Games tables stand on pairs of legs, and this piece ties two legs into a stiff frame.
- The legs are upright boards, 15 mm thick and over 90 mm wide where the piece meets them. Their inner faces are 525.2 mm apart and parallel.
- It meets both faces squarely, and can be reached from the legs' outer sides.
- A child who hangs on a drawn handle puts 100 N about 400 mm outside the legs. Take 40 N·m of racking on the frame, shared by the two ends.
- It shows under the table and gets kicked by shoes. Rooms are dry.
- Each table has three, all alike: 60,000 a year.

A plain board does this job: 15 mm MDF, 525.2 mm long and 90 mm wide, sawn, drilled in its ends and painted. The width runs along the legs, with only the 15 mm thickness across them, and lets two screws stand well apart. On two of the three panels, one to each pair of legs, they stand apart in the plane in which the frame racks. Turned a quarter, the screws would lose that lever, as they do on the third, which lies flat along the feet of one pair; there the upright panel has to take the racking.

Each end has two 3 mm pilot holes, 64 mm apart, for 4.2 x 38 screws driven through the legs. Half of the 40 N·m at each end, over 64 mm, loads a screw with about 310 N. A screw enters the panel by 23 mm, and the pilot is 30 mm deep, so it never bottoms and bursts the board. The pilots lie in the middle of the thickness, with 6 mm of board on each side, and 13 mm from the long edges, since MDF splits easily at its edge.

Nothing but the screws locates the panel, so the legs must be held in a jig while they are driven. The piece is the same either way round.

CAD program (FreeCAD, mm):

```python
"""Cross panel."""

import FreeCAD as App
import Part
from FreeCAD import Vector

WIDTH = 610
BOARD = 12
IN_W = WIDTH - 2 * BOARD
PILOT = 3
PILOT_DEPTH = 30
BASE_W = IN_W - 2
BED_W = BASE_W - 2 * BOARD
LEG_T = 15
PAD_T = 2
LEG_PLAY = 0.4
LEG_Y = BED_W / 2 - LEG_PLAY - PAD_T  # the legs' outer faces
PANEL_L, PANEL_W, PANEL_SCREWS = 2 * (LEG_Y - LEG_T), 90, 64

panel = Part.makeBox(PANEL_L, PANEL_W, LEG_T, Vector(-PANEL_L / 2, -PANEL_W / 2, 0))
pilots = []
for end in (-1, 1):
    for y in (-PANEL_SCREWS / 2, PANEL_SCREWS / 2):
        pilots.append(
            Part.makeCylinder(
                PILOT / 2,
                PILOT_DEPTH,
                Vector(end * PANEL_L / 2, y, LEG_T / 2),
                Vector(-end, 0, 0),
            )
        )

result = panel.cut(pilots)
Part.show(result)
```
